- Job: carries a servo motor on its machine, holds the front shaft bearing and closes the front end.
- Datum: mounting face, z = 0, plus toward the machine.
- Machine: 80 mm square face, spigot 70 h7 x 3 mm, four 6.5 mm holes on a 90 mm circle.
- Bearing 6204 (20 x 47 x 14) from z = -9.5 to -23.5, held both ways. Lip seal 20 x 30 x 5 from z = -2.5 to -7.5.
- Stator housing: end face at z = -8, bore 74 H7, 5 mm deep, joint sealed.
- Four M4 tie screws at (-21.5, 35.5) and every 90 degrees, 1500 N each. Heads 7 x 4 mm on 0.9 mm washers, all below the mounting face.
- Windings begin at z = -27.5.
- Loads: 494 N radial and 150 N rearward on the bearing; 7.1 N m reaction.
- Splashed coolant, IP65. 20,000 a year.

Bearing seat, register and spigot must share one axis, while the rest only joins them. At 20,000 a year that suits a die casting in A380, turned where it fits.

The bearing hub is 53 mm outside, which leaves 3 mm round the 47 mm seat. It ends at z = -27, clear of the windings. A shoulder stops the bearing in front and a circlip groove holds it behind. The hub's last 13 mm are turned true with the seat, so that they can be gripped for turning the spigot and seal bore.

Between hub and register the metal is cored out, leaving eight ribs of 2.5 mm. Four pockets lighten the spigot's face.

The register is 4 mm long and carries an O-ring groove. The tie-screw notches are 5.5 mm deep, so head and washer stay 0.6 mm below the mounting face, with 2.5 mm of flange under them. The notches open to the edge.

The part in CadQuery (millimetres):

```python
"""Front shield."""

import math
import cadquery as cq

FRAME = 80
FLANGE_T = 8
FLANGE_CORNER = 4
TIE_AT = (-21.5, 35.5)
TIE_HOLE = 4.5
STOCK = 0.5  # left on machined faces
DRAFT = 1.5
CORE_DRAFT = 3
CAST_R = 1
ROOT_R = 0.6
LEAD_IN = 0.5
EDGE_BREAK = 0.3  # where a turned face runs out within reach of a hand
WEB_T = 4
REGISTER_D = 74  # H7
REGISTER_L = 4
REGISTER_WALL = 3
REGISTER_PLAY = 0.06
RING_AT = 1.7  # from the shoulder
RING_GROOVE_W = 2
RING_GROOVE_DEPTH = 1.2
SPIGOT_D = 70
SPIGOT_H = 3
MOUNT_PCD = 90
MOUNT_HOLE = 6.5
NOTCH_W = 8.2
NOTCH_DEPTH = 5.5  # the heads stay 0.6 under the mounting face
POCKET_OD = 62
POCKET_ID = 40
POCKET_DEPTH = 3
POCKET_RIB = 6
MOUTH_D = 35
MOUTH_Z = -2.5
SEAL = (20, 30, 5)  # bore, outside, width
SEAL_Z = MOUTH_Z
SEAL_STOP_D = 29
FRONT_BEARING = (20, 47, 14)  # 6204
FRONT_BEARING_Z = -9.5
FRONT_SHOULDER_D = 41
FRONT_HUB_D = 53
FRONT_HUB_Z = -27
FRONT_GRIP_L = 13  # of the hub, turned true to the bearing's seat; the spigot is turned from it
BORE_CLIP = (49.5, 1.85, 1.75)  # DIN 472 47: groove diameter, groove width, ring thickness
RIB_T = 2.5
RIBS = 8


def slope(degrees):
    return math.tan(math.radians(degrees))


def polar(radius, degrees):
    return radius * math.cos(math.radians(degrees)), radius * math.sin(math.radians(degrees))


def turned(point, degrees):
    c, s = polar(1, degrees)
    return point[0] * c - point[1] * s, point[0] * s + point[1] * c


def pinwheel(point):
    return [turned(point, 90 * k) for k in range(4)]


def ring_of(count, radius, start=0):
    return [polar(radius, start + 360 / count * k) for k in range(count)]


def around(tool, count):
    """Copies of a tool, evenly spaced about the axis."""
    return cq.Workplane("XY").newObject(
        [tool.rotate((0, 0, 0), (0, 0, 1), 360 / count * k).val() for k in range(count)]
    )


def revolved(points):
    """A closed polygon of (radius, z), revolved; a point's third number is the radius of that corner."""
    section = cq.Sketch().polygon([p[:2] for p in (*points, points[0])])
    for x, y, radius in (p for p in points if len(p) > 2):
        section = section.reset().vertices(cq.NearestToPointSelector((x, y, 0))).fillet(radius)
    return cq.Workplane("XZ").placeSketch(section.reset()).revolve(360, (0, 0), (0, 1))


def outside_of(contour):
    """What a turning tool takes off along a contour of (radius, z) that starts at the free end."""
    return revolved([*contour, (FRAME, contour[-1][1]), (FRAME, contour[0][1])])


def inside_of(contour):
    """What a boring bar takes out along a contour of (radius, z)."""
    return revolved([*contour, (0, contour[-1][1]), (0, contour[0][1])])


def groove_ring(r0, r1, z0, z1):
    return revolved([(r0, z0), (r1, z0), (r1, z1), (r0, z1)])


def register_contour(bore, shoulder, way):
    """A spigot for that bore, from its tip to its shoulder and out over the joint face."""
    r, tip = (bore - REGISTER_PLAY) / 2, shoulder + way * REGISTER_L
    return [(r - 2 * LEAD_IN, tip + way * LEAD_IN), (r, tip - way * LEAD_IN), (r, shoulder), (FRAME * 0.72, shoulder)]


def ring_groove(bore, shoulder, way):
    middle = shoulder + way * RING_AT
    return bore / 2 - RING_GROOVE_DEPTH, bore / 2, middle - RING_GROOVE_W / 2, middle + RING_GROOVE_W / 2


def bore_mouth(d, face, way):
    """The chamfered start of a bore in a face that looks along way."""
    return [(d / 2 + 2 * LEAD_IN, face + way * LEAD_IN), (d / 2, face - way * LEAD_IN)]


def rim(part, z):
    """The outline of a piece's joint face at that height."""
    faces = part.faces("|Z").filter(lambda face: abs(face.Center().z - z) < 0.01).vals()
    outer = max((face.outerWire() for face in faces), key=lambda wire: wire.Length())
    return part.newObject(outer.Edges())


def cast_spigot(bore, shoulder, way, length=REGISTER_L):
    """A spigot as cast."""
    r, root = bore / 2 + STOCK, shoulder + way * STOCK
    foot = r + length * slope(CORE_DRAFT)
    return revolved([(0, shoulder), (foot + 1, shoulder), (foot + 1, root), (foot, root, ROOT_R), (r - 0.1, shoulder + way * length), (0, shoulder + way * length)])


def cast_hub(radius, root, tip):
    """A hub or boss, with its draft and the radius at its root."""
    foot, sunk = radius + abs(tip - root) * slope(DRAFT), root - math.copysign(1, tip - root)
    return revolved([(0, sunk), (foot + 1, sunk), (foot + 1, root), (foot, root, ROOT_R), (radius, tip), (0, tip)])


def pocket_outline(inner, outer, ribs, rib, radius, z):
    """The outline of one pocket between two ribs, with rounded corners, at that height."""
    side = 180 / ribs + 90  # square to the rib

    def corner(r, way):
        at = 180 / ribs - math.degrees(math.asin((rib / 2 + radius) / r))
        x, y = polar(r, at)
        return [(x + dx, y + dy) for dx, dy in (polar(radius, a) for a in (at + way, (at + way + side) / 2, side))]

    upper = corner(outer - radius, 0) + corner(inner + radius, 180)[::-1]
    lower = [(x, -y) for x, y in reversed(upper)]
    return (
        cq.Workplane("XY", origin=(0, 0, z))
        .moveTo(*upper[0])
        .threePointArc(upper[1], upper[2])
        .lineTo(*upper[3])
        .threePointArc(upper[4], upper[5])
        .threePointArc((inner, 0), lower[0])
        .threePointArc(lower[1], lower[2])
        .lineTo(*lower[3])
        .threePointArc(lower[4], lower[5])
        .threePointArc((outer, 0), upper[0])
        .close()
        .val()
    )


def ring_pockets(inner, outer, ribs, rib, face, floor, draft=CORE_DRAFT):
    """The steel that cores a ring out between ribs, from a face to a floor."""
    inset = abs(floor - face) * slope(draft)
    mouth = pocket_outline(inner, outer, ribs, rib, 2, face)
    bottom = pocket_outline(inner + inset, outer - inset, ribs, rib + 2 * inset, 2 - inset, floor)
    pocket = (
        cq.Workplane(obj=cq.Solid.makeLoft([mouth, bottom], True))
        .edges()
        .filter(lambda edge: abs(edge.Center().z - floor) < 0.01)
        .fillet(CAST_R)
    )
    return around(pocket, ribs)


FRONT_PARTING = -FLANGE_T - STOCK
FRONT_BEARING_END_Z = FRONT_BEARING_Z - FRONT_BEARING[2]
FLANGE_FACE = [(SPIGOT_D / 2 - 2 * LEAD_IN, SPIGOT_H + LEAD_IN), (SPIGOT_D / 2, SPIGOT_H - LEAD_IN), (SPIGOT_D / 2, 0), (FRAME * 0.72, 0)]
SEAL_BORE = [
    *bore_mouth(MOUTH_D, SPIGOT_H, 1), (MOUTH_D / 2, MOUTH_Z),
    (SEAL[1] / 2 + LEAD_IN, MOUTH_Z), (SEAL[1] / 2, MOUTH_Z - LEAD_IN), (SEAL[1] / 2, SEAL_Z - SEAL[2]),
    (SEAL_STOP_D / 2, SEAL_Z - SEAL[2]), (SEAL_STOP_D / 2, FRONT_PARTING - LEAD_IN),
]
FRONT_SEAT = [*bore_mouth(FRONT_BEARING[1], FRONT_HUB_Z, -1), (FRONT_BEARING[1] / 2, FRONT_BEARING_Z), (FRONT_SHOULDER_D / 2 - LEAD_IN, FRONT_BEARING_Z)]
FRONT_GRIP = [
    (FRONT_HUB_D / 2 - 2 * EDGE_BREAK, FRONT_HUB_Z - EDGE_BREAK), (FRONT_HUB_D / 2, FRONT_HUB_Z + EDGE_BREAK),
    (FRONT_HUB_D / 2, FRONT_HUB_Z + FRONT_GRIP_L), (FRONT_HUB_D / 2 + 2 * STOCK, FRONT_HUB_Z + FRONT_GRIP_L + 2 * STOCK),
]
BORE_CLIP_GROOVE = (FRONT_BEARING[1] / 2 - 1, BORE_CLIP[0] / 2, FRONT_BEARING_END_Z - BORE_CLIP[1], FRONT_BEARING_END_Z)
MOUNT_HOLES = ring_of(4, MOUNT_PCD / 2, 45)


def front_shield_casting():
    lean, tip = slope(CORE_DRAFT), -FLANGE_T - REGISTER_L
    seat, hub, ring = FRONT_BEARING[1] / 2 - STOCK, FRONT_HUB_D / 2 + STOCK, REGISTER_D / 2 - REGISTER_WALL
    shield = (
        cq.Workplane("XY", origin=(0, 0, FRONT_PARTING))
        .placeSketch(cq.Sketch().rect(FRAME, FRAME).vertices().fillet(FLANGE_CORNER).reset())
        .extrude(FLANGE_T + 2 * STOCK, taper=DRAFT)
        .union(cast_spigot(SPIGOT_D, 0, 1, SPIGOT_H))
        .union(cast_spigot(REGISTER_D, -FLANGE_T, -1))
        .union(cast_hub(hub, tip, FRONT_HUB_Z))
    )
    # cored out between bearing hub and register, down to the web
    shield = shield.cut(ring_pockets(hub + 1.1, ring, RIBS, RIB_T, tip, -WEB_T - 1))
    # cored bore, with a ring groove between seal and bearing shoulder
    shoulder, throat = FRONT_SHOULDER_D / 2, SEAL_STOP_D / 2 - STOCK
    shield = shield.cut(revolved([
        (0, SPIGOT_H), (MOUTH_D / 2 - 0.3, SPIGOT_H), (MOUTH_D / 2 - 0.6, MOUTH_Z + STOCK, ROOT_R), (throat + 0.5, MOUTH_Z + STOCK), (throat, FRONT_PARTING),
        (shoulder - 3, FRONT_PARTING), (shoulder - 2.75, -WEB_T - 0.5, CAST_R), (shoulder - 0.3, -WEB_T - 0.5, CAST_R), (shoulder, FRONT_BEARING_Z - STOCK),
        (seat - 0.3, FRONT_BEARING_Z - STOCK, ROOT_R), (seat + 0.3, FRONT_HUB_Z), (0, FRONT_HUB_Z),
    ]))
    # four pockets between diagonal ribs
    shield = shield.cut(ring_pockets(POCKET_ID / 2, POCKET_OD / 2, 4, POCKET_RIB, SPIGOT_H, SPIGOT_H - POCKET_DEPTH, 2 * CORE_DRAFT))
    # open notches for the tie screws' heads
    width = NOTCH_W + 2 * (NOTCH_DEPTH + STOCK) * lean
    notch = (
        cq.Workplane("XY", origin=(TIE_AT[0], TIE_AT[1] + NOTCH_W / 2, -NOTCH_DEPTH))
        .slot2D(2 * NOTCH_W, NOTCH_W, 90)
        .workplane(offset=NOTCH_DEPTH + STOCK)
        .slot2D(NOTCH_W + width, width, 90)
        .loft(ruled=True)
    )
    return shield.cut(around(notch, 4))


shield = front_shield_casting()
for contour in (FLANGE_FACE, FRONT_GRIP, register_contour(REGISTER_D, -FLANGE_T, -1)):
    shield = shield.cut(outside_of(contour))
for contour in (SEAL_BORE, FRONT_SEAT):
    shield = shield.cut(inside_of(contour))
for groove in (BORE_CLIP_GROOVE, ring_groove(REGISTER_D, -FLANGE_T, -1)):
    shield = shield.cut(groove_ring(*groove))
for z in (0, -FLANGE_T):
    shield = rim(shield, z).chamfer(EDGE_BREAK)

result = (
    shield.copyWorkplane(cq.Workplane("XY"))
    .pushPoints(MOUNT_HOLES)
    .cskHole(MOUNT_HOLE, MOUNT_HOLE + 2 * EDGE_BREAK, 90)
    .pushPoints(pinwheel(TIE_AT))
    .hole(TIE_HOLE)
)
```
